- Left side panel of a simulator's footwell; it also holds up the front left of the dashboard.
- Datum: cockpit axis, y forward, height from the floor's top. The panel's inner face lies 286 left of the axis.
- Front panel, to be welded along its edge: its profile runs through (y, height) 720, 0; 735, 207; 850, 382; 745, 512; 652, 564.
- Floor: flat, free for welding from y = 390 forward.
- Dashboard: underside at height 564, to be welded from y = 560 to 643, where it ends.
- The rider's knees and the dashboard's wiring need the side open below the dashboard.
- Load: a hard pull on the wheel, of which this side takes 150 N fore and aft at height 632.
- Stay within 470 of the axis. 100 a year.

The dashboard sits high and forward over an opening, so the panel becomes a bracket: a broad foot on the floor, a body along the front panel, and an arm reaching back under the dashboard.

The foot runs from y = 400 to 720. From its rear end the free edge slants up to y = 755, height 440, then turns back to the arm. That inner corner is the weak place. Rounded to R20 it leaves a throat 44 wide: 150 N × 171 mm / 645 mm³ = 40 MPa.

A free slanting edge in 2 mm sheet has little stiffness, so the sheet goes on past it as a triangular wing, folded outward to a rounded tip about 435 from the axis. The fold begins 28 mm below the corner, to keep the bend out of the throat.

DC01 takes the crease well. It is laser cut, bent once, then welded and coated with the frame.

CAD program (CadQuery, mm):

```python
"""Cheek left. x runs to the right from the cockpit axis and y forward; the floor's top lies at z = 693."""

from math import degrees, radians, tan
import cadquery as cq

SKIN, PLATE = 2, 3
FLOOR_Z = 690
NOSE_HALF, NOSE_LINE = 286, ((720, FLOOR_Z + PLATE), (735, 900), (850, 1075), (745, 1205), (606, 1283))
CHEEK_CREASE, CHEEK_TIP = ((755, 1133), (400, FLOOR_Z + PLATE)), (440, 455, 985)
CHEEK_THROAT, CHEEK_FOLD = 20, 28  # the radius under the arm that carries the dash, and how far down the crease the fold begins
TIP_RADIUS = 30
DASH_Z = 1260


def tand(a):
    return tan(radians(a))


def nose_at(z):
    (y0, z0), (y1, z1) = NOSE_LINE[-2:]
    return y0 + (y1 - y0) * (z - z0) / (z1 - z0)


def make_cheek_right():
    under = DASH_Z - PLATE
    side = [CHEEK_CREASE[1], *NOSE_LINE[:-1], (nose_at(under), under), (560, under), CHEEK_CREASE[0]]
    top, low = (cq.Vector(NOSE_HALF, *p) for p in CHEEK_CREASE)
    start, end = top + (low - top).normalized() * CHEEK_FOLD, top + (low - top) * 0.98
    along, length = (end - start).normalized(), (end - start).Length
    tip = cq.Vector(*CHEEK_TIP)

    # both planes have x down the crease and y into their panel
    side_plane = cq.Plane(origin=start, xDir=along, normal=(1, 0, 0))
    flap_plane = cq.Plane(origin=start, xDir=along, normal=along.cross(tip - start))
    angle = 180 - degrees(side_plane.yDir.getAngle(flap_plane.yDir))
    outer = SKIN + SKIN  # inside radius and sheet
    setback = outer * tand(angle / 2)

    # the side, cut back for the bend, with a relief where the fold begins
    relief = 1.5 * SKIN
    panel = (
        cq.Workplane("YZ", origin=(NOSE_HALF, 0, 0))
        .polyline(side).close().extrude(SKIN)
        .edges(cq.selectors.NearestToPointSelector((NOSE_HALF + SKIN / 2, *CHEEK_CREASE[0])))
        .fillet(CHEEK_THROAT)
    )
    notch = (
        cq.Workplane(side_plane)
        .polyline([
            (-relief, -1), (length + 30, -1), (length + 30, setback),
            (0, setback), (0, setback + SKIN), (-relief, setback + SKIN),
        ])
        .close().extrude(SKIN)
    )
    panel = panel.cut(notch)

    # the flap, from the end of the bend to the tip
    tip_local = flap_plane.toLocalCoords(tip)
    share = setback / tip_local.y
    first, last = tip_local.x * share, length + (tip_local.x - length) * share
    flap = (
        cq.Workplane(flap_plane)
        .polyline([(first, setback), (last, setback), (tip_local.x, tip_local.y)])
        .close().extrude(-SKIN)
        .edges(cq.selectors.NearestToPointSelector(CHEEK_TIP))
        .fillet(TIP_RADIUS)
    )

    # the bend between them
    bend_plane = cq.Plane(origin=start + side_plane.yDir * setback, xDir=along, normal=side_plane.yDir * -1)
    bend = (
        cq.Workplane(bend_plane)
        .polyline([(first, 0), (last, 0), (last, SKIN), (first, SKIN)])
        .close().revolve(angle, (1, outer, 0), (0, outer, 0))
    )
    return panel.union(bend, tol=1e-4).union(flap, tol=1e-4)


result = make_cheek_right().mirror("YZ")
```
